A child of eight or more pumps a toy blaster by this handle, of which this is the left half; the right half meets it at z = 0. Measure x back from the handle's front face and y up from the pump rod's axis.

The rod, a 26 x 22 mm ABS tube, enters from the front and ends at x = 29.5. On this side it has a 6.5 mm cross hole at x = 9. At the end of each push the front face strikes a soft ring, 29 mm inside and 37 outside, with about 1.5 J. The ring is 12 mm long, stands 2 mm out of the gun's body and yields by up to that. The hand may press or pull with 110 N in any direction.

The handle can be turned all the way round the axis. It must then clear a cap on the gun that reaches back to x = 18.6 at 62 mm from the axis, and less far beyond that. Yearly quantity: 50,000.

The hub is a 46 mm round with a domed end and a dimple for the thumb. Below it a grip, 39 mm wide and 11 mm deep in this half, reaches 105 mm from the axis. The grip is raked 5 degrees, so 62 mm out its front edge lies at x = 19.9. On the 12 mm ring it clears the cap by only 1.3 mm at rest. As that ring yields by up to 2 mm, the grip can strike the cap, and it will crush fingers held round that edge. The hub also closes to 2 mm or less from the gun's body and can pinch a finger there. Both gaps need 12 mm for a finger. So the designers of the ring and the rod are asked to make each 14 mm longer, with the rod's cross holes still 20.5 mm from its end. The ring is then 26 mm long and stands 16 mm out of the body, the rod is 329 mm long, and the handle is drawn 14 mm further back on the gun to suit. The longer ring yields by about 3 mm, which leaves 12 mm at the cap and 13 mm between the hub and the body. The hub still closes on the ring itself and will crush a finger held round the bare rod, so the designer of the gun's body is asked to mould a warning beside the ring, and the instructions must repeat it: keep both hands on the grips.

Inside, the front wall and two ribs at x = 18 and 27 cradle the rod. Five webs run from the front wall to the first rib and carry the blow of the ring.

There are three 6 mm bosses with 2.3 mm pilots for screws from the other half. One passes through the rod's cross hole, so pull and twist don't rely on grip alone.

It is ABS with 2 mm walls and 1 degree of draft, from a two-plate mould. A lip 1.2 mm high locates the halves.

CAD program (CadQuery, mm):

```python
"""Handle left. Here x runs back from the gun's nose, so the handle's front face is at x = 358."""

from math import radians, sqrt, tan
import cadquery as cq

WALL = 2
DRAFT = 1
CORE_DRAFT = 0.6
PLAY = 0.2
RIB, LIP, LIP_H = 1.1, 0.9, 1.2  # ribs at their tips, and the stepped seam
PILOT_D = 2.3
BOSS_D = 6
BODY_L = 342
BODY_R = 23
GRIP_HALF = 11
EDGE_R = 3
REAR_EDGE_R = 1.2
CORNER_R = 4
RAKE = 5
WEBS = (-17.6, -9, 0, 9, 17.6)  # they take the soft ring's blow
GRIP_RIBS = (-54, -74)
HUB_X = BODY_L + 16  # the soft ring stands 16 mm out of the gun's body, to leave room for a finger; the hub can still crush one held round the bare rod
DOME_X, DIMPLE_R, DIMPLE_FLOOR, DIMPLE_EDGE_R, HUB_BLEND = 402, 20, 10.5, 1, 5
HANDLE_X, HANDLE_W, HANDLE_TOE, HANDLE_HEEL = 374.5, 39, 97.5, 105
ROD_SCREW_X, SADDLES = 367, (376, 385)  # one screw's bosses pass through the rod, and two ribs cradle its end
HANDLE_SCREWS = [(ROD_SCREW_X, 0), (DOME_X, 0), (400, -88)]
GROMMET_T = 1.5
PISTON_X = 57
ROD_D = 26
ROD_L = 329  # as asked of the rod's designer
SNUG = 0.1
ROD_X = PISTON_X + GROMMET_T


def taper(length, angle=CORE_DRAFT):
    """What a diameter gains by its draft."""
    return 2 * length * tan(radians(angle))


def grip_outline(x, width, toe, heel, rise):
    """A raked grip's corners, from the front of its root round to the back."""
    lean = tan(radians(RAKE))
    return [
        (x - rise * lean, rise - BODY_R),
        (x + (toe - BODY_R) * lean, -toe),
        (x + width + (heel - BODY_R) * lean, -heel),
        (x + width - rise * lean, rise - BODY_R),
    ]


def handle_form(inset):
    """One side of the pump handle as a solid, smaller by inset all round."""
    corners = grip_outline(HANDLE_X, HANDLE_W, HANDLE_TOE, HANDLE_HEEL, BODY_R / 2 + inset)
    side = cq.Wire.makePolygon([cq.Vector(x, y, 0) for x, y in corners], close=True)
    if inset:
        side = side.offset2D(-inset, "intersection")[0]
    side = side.fillet2D(CORNER_R - inset, [v for v in side.Vertices() if v.Y < -BODY_R])
    grip = (
        cq.Workplane()
        .add(side)
        .toPending()
        .extrude(GRIP_HALF - inset, taper=DRAFT)
        .faces(">Z")
        .edges()
        .filter(lambda e: e.Center().y < -BODY_R)
        .fillet(max(EDGE_R - inset, 1))
    )

    radius = BODY_R - inset
    form = (
        cq.Workplane()
        .moveTo(DOME_X, radius)
        .lineTo(HUB_X - 1, radius)
        .lineTo(HUB_X - 1, 0)
        .lineTo(DOME_X + radius, 0)
        .threePointArc((DOME_X + radius * sqrt(0.5), radius * sqrt(0.5)), (DOME_X, radius))
        .close()
        .revolve(180, (0, 0, 0), (1, 0, 0))
        .union(grip)
        .edges()
        .filter(lambda e: e.Center().z > 0.1 and -BODY_R < e.Center().y < -BODY_R / 2)
        .fillet(HUB_BLEND)
    )

    # the drafted front face
    lean = tan(radians(DRAFT))
    rear = (
        cq.Workplane("XZ")
        .polyline([
            (HUB_X - 2, -1),
            (HUB_X + inset - lean, -1),
            (HUB_X + inset + (BODY_R + 1) * lean, BODY_R + 1),
            (HUB_X - 2, BODY_R + 1),
        ])
        .close()
        .extrude(2 * BODY_R, both=True)
    )
    # thumb dimple
    dimple = cq.Workplane("YZ", origin=(DOME_X, 0, DIMPLE_FLOOR + DIMPLE_R)).sphere(DIMPLE_R + inset)
    form = form.cut(rear).cut(dimple)
    if not inset:
        form = (
            form.faces(cq.selectors.NearestToPointSelector((DOME_X, 0, DIMPLE_FLOOR)))
            .edges()
            .fillet(DIMPLE_EDGE_R)
        )
        form = form.faces("<X").edges(">Z").fillet(REAR_EDGE_R)
    return form


def handle_openings():
    """The rod's seat."""
    end = ROD_X + ROD_L + PLAY
    return cq.Workplane("YZ", origin=(BODY_L, 0, 0)).circle((ROD_D + SNUG) / 2).extrude(end - BODY_L)


def handle_ribs():
    """The ribs, drawn at their thick roots and narrowing down to the seam."""
    gain = taper(BODY_R)
    return (
        cq.Workplane(origin=(0, 0, BODY_R))
        .pushPoints([(x, 0) for x in SADDLES])
        .rect(RIB + gain, 2 * BODY_R + gain)
        .extrude(-BODY_R, taper=CORE_DRAFT)
        .pushPoints([((HUB_X + SADDLES[0]) / 2, y) for y in WEBS])
        .rect(SADDLES[0] - HUB_X + gain, RIB + gain)
        .extrude(-BODY_R, taper=CORE_DRAFT)
        # ties the saddles and both bosses together
        .pushPoints([((HUB_X + DOME_X) / 2, 0)])
        .rect(DOME_X - HUB_X + gain, RIB + gain)
        .extrude(-BODY_R, taper=CORE_DRAFT)
        .pushPoints([(HANDLE_X + HANDLE_W / 2, y) for y in GRIP_RIBS])
        .rect(1.5 * HANDLE_W + gain, RIB + gain)
        .extrude(-BODY_R, taper=CORE_DRAFT)
    )


def screw_cones(bottom_d, top_d):
    """A cone at each screw, standing on the seam."""
    cone = cq.Solid.makeCone(bottom_d / 2, top_d / 2, BODY_R)
    return cq.Workplane().pushPoints(HANDLE_SCREWS).eachpoint(lambda loc: cone.moved(loc))


def seam(form):
    """A form's outline at the seam, as deep as the lip."""
    return form.faces("<Z").wires().toPending().extrude(-LIP_H, combine=False)


bosses = screw_cones(BOSS_D, BOSS_D + taper(BODY_R))
holes = screw_cones(PILOT_D, PILOT_D - taper(BODY_R))
inside = handle_ribs().union(bosses).cut(holes)

core = handle_form(WALL)
lip = seam(handle_form(WALL - LIP)).cut(seam(core))

result = (
    handle_form(0)
    .cut(core.cut(inside))
    .union(lip)
    .cut(handle_openings().cut(bosses))
)
```
